The stator core of an eight-pole servo motor is a stack of 240 equal sheets, 120 long. Design the sheet.

- Around it: an aluminium housing bored 160 H7, which alone must hold the stack against 67 N m, from 20 to 105 °C. Aluminium outgrows steel here by 0.0018 a kelvin on the diameter.
- Inside it: a rotor 90.4 across, with about 1 T at the gap, turning at 1,500 rpm. Leave a running gap of at least 0.7.
- On it: twelve coils, one to a tooth, each of 34 turns of wire 1.62 thick over its enamel. A needle lays the wire through the slots' mouths and needs a lane of 3.2 between neighbouring coils.
- Slot insulation is 0.25 thick.

6,000 motors a year take 1,440,000 sheets.

At this number a progressive die is the only sensible way. At 1,500 rpm the flux changes at 100 Hz, for which 0.5 mm M400-50A is an affordable grade.

The bore of 92 leaves a gap of 0.8. Each tooth gathers flux from 24.1 of the bore's circumference, so 14 of width carries about 24.1 / 14 = 1.7 T. The ring behind the slots is 7.4 at its thinnest, a little more than half a tooth, which is what it must carry. The slot mouths are 4 wide for the needle, and the tooth tips beside them hold the slot's closure in.

The rim is 160.25. Limits of -0.04 and +0.08 leave at least 0.17 of grip in the largest bore. Heating by 85 K takes about 0.153 of it. Six notches on the rim keep the stack's weld seams below the surface. They lie behind teeth, where the ring is thickest.

The part in FreeCAD (millimetres):

```python
"""Stator lamination."""

import math
import FreeCAD as App
import Part
from FreeCAD import Vector

STATOR_D = 160
SHEET = 0.5
STATOR_BORE, STATOR_SHRINK, SLOTS = 92, 0.25, 12
TOOTH_W, SLOT_FROM, SLOT_TO, SLOT_MOUTH = 14, 47.5, 71.7, 4
WELD_NOTCHES, WELD_NOTCH_D = 6, 4
SLOT_PITCH = 360 / SLOTS


def lean(height, angle):
    return height * math.tan(math.radians(angle))


def outline(points):
    """A closed outline."""
    corners = [Vector(x, y, 0) for x, y in points]
    return Part.Face(Part.makePolygon(corners + corners[:1]))


def slot_side():
    """One side of a slot on the X axis, from its mouth along the tooth to its floor."""
    def flank(x):
        return x, lean(x, SLOT_PITCH / 2) - TOOTH_W / 2 / math.cos(math.pi / SLOTS)

    return [(SLOT_FROM, SLOT_MOUTH / 2), flank(SLOT_FROM), flank(SLOT_TO)]


def both_sides(points):
    return [(x, -y) for x, y in points] + points[::-1]


def slot_points():
    """The punch's corner radii of half a sheet are left off."""
    return both_sides([(STATOR_BORE / 2 - 1, SLOT_MOUTH / 2), *slot_side()])


origin, axis = Vector(0, 0, 0), Vector(0, 0, 1)

disc = Part.makeCylinder((STATOR_D + STATOR_SHRINK) / 2, SHEET)
# The seam of the bore lies in a slot mouth, so no tooth tip is split
bore = Part.makeCylinder(STATOR_BORE / 2, SHEET).rotated(origin, axis, SLOT_PITCH / 2)
slot = outline(slot_points()).extrude(Vector(0, 0, SHEET))
slots = [slot.rotated(origin, axis, (i + 0.5) * SLOT_PITCH) for i in range(SLOTS)]
notch = Part.makeCylinder(WELD_NOTCH_D / 2, SHEET, Vector(STATOR_D / 2, 0, 0))
notches = [notch.rotated(origin, axis, i * 360 / WELD_NOTCHES) for i in range(WELD_NOTCHES)]

lamination = disc.cut([bore] + slots + notches).removeSplitter()

result = lamination
Part.show(result)
```
